Two of these parts, one on each side of a gear housing, carry a small helicopter's tail rotor shaft. Take the shaft's axis as datum. The shaft has 8 mm journals and a 12 mm shoulder level with the housing's side face, and runs at 6,240 rpm in a ball bearing of 8 × 16 × 5 mm. The gears load it with about 100 N radially, the rotor with 25 N along the shaft. The housing has M4 threads 39 mm ahead, 14 mm above and below, and 4 mm dowels 33.5 mm ahead, 6.5 mm above and below. A 4 mm control pin slides through, parallel to the shaft and 19 mm aft. A cover needs M3 threads 18 mm ahead (±14 mm) and 16 mm aft (±13 mm). The shop makes 240 a year.

The bearing must stand true to the gears, so the plate is milled from aluminium, with the bearing seat bored to a fit.

- **Thickness:** 6 mm, which is the 5 mm bearing plus a 1 mm lip. The lip is bored 14 mm, so it touches the outer ring only. The bearing sits between this lip and the shaft's shoulder, and the thrust of 25 N goes into the plate.
- **Outline:** 72 × 38 mm, just enough to surround all the holes.
- **Position:** two 4 mm dowel holes, reamed together with the housing, locate the plate. Two 4.5 mm holes let the M4 screws only clamp.
- **Control pin:** a 4.05 mm hole lets it slide with little play.
- **One piece for both sides:** the pattern is the same above and below the shaft, so the plate also fits the other side. A few holes then stay unused.

CAD program (FreeCAD, mm):

```python
"""Tail cheek. The tail shaft's bearing is at the origin, and the inner face is z = 0"""

import FreeCAD as App
import Part
from FreeCAD import Vector

CLEAR = {2.5: 2.9, 3: 3.4, 4: 4.5, 5: 5.5, 8: 8.2}
LEAD = 0.4  # lead-in on seats and shaft ends
BEARINGS = {"6004": (20, 42, 12), "6808": (40, 52, 7), "6901": (12, 24, 6), "6801": (12, 21, 5), "6900": (10, 22, 6), "6800": (10, 19, 5),
            "688": (8, 16, 5), "685": (5, 11, 5), "MR148": (8, 14, 4), "684": (4, 9, 4)}
TAIL_X = 1350
CASE_X = TAIL_X - 39
CASE_SCREW_Z = 14
CHEEK = 6
CHEEK_DOWEL = (5.5, 6.5)
RING_GUIDE_X = 19
COVER_SCREWS = ((-18, 14), (16, 13))
Z = Vector(0, 0, 1)
SIDES = (-1, 1)


def drill(shape, at, along, d, depth, lead=0):
    shape = shape.cut(Part.makeCylinder(d / 2, depth, Vector(*at), along))
    if lead:
        shape = shape.cut(Part.makeCone(d / 2 + lead, d / 2, lead, Vector(*at), along))
    return shape


def box(x0, x1, y0, y1, low, high, radius):
    """A block from low to high in z, with its upright edges rounded."""
    block = Part.makeBox(x1 - x0, y1 - y0, high - low, Vector(x0, y0, low))
    upright = [e for e in block.Edges if e.BoundBox.ZLength > (high - low) / 2]
    return block.makeFillet(radius, upright)


def bearing_seat(shape, at, along, size, depth, through):
    """A seat with its lead-in, and a shoulder that touches the outer ring only."""
    bore, outside, _ = BEARINGS[size]
    shape = drill(shape, at, along, outside, depth, LEAD)
    return drill(shape, at, along, outside - round((outside - bore) / 4), through)


front = CASE_X - TAIL_X
part = box(front - 8, RING_GUIDE_X + 6, -19, 19, -CHEEK, 0, 5)
part = bearing_seat(part, (0, 0, 0), -Z, "688", 5, CHEEK)
part = drill(part, (RING_GUIDE_X, 0, 0), -Z, 4.05, CHEEK)
for side in SIDES:
    part = drill(part, (front, side * CASE_SCREW_Z, 0), -Z, CLEAR[4], CHEEK)
    part = drill(part, (front + CHEEK_DOWEL[0], side * CHEEK_DOWEL[1], 0), -Z, 4, CHEEK)
    for x, z in COVER_SCREWS:
        part = drill(part, (x, side * z, 0), -Z, 3, CHEEK)

result = part
Part.show(result)
```
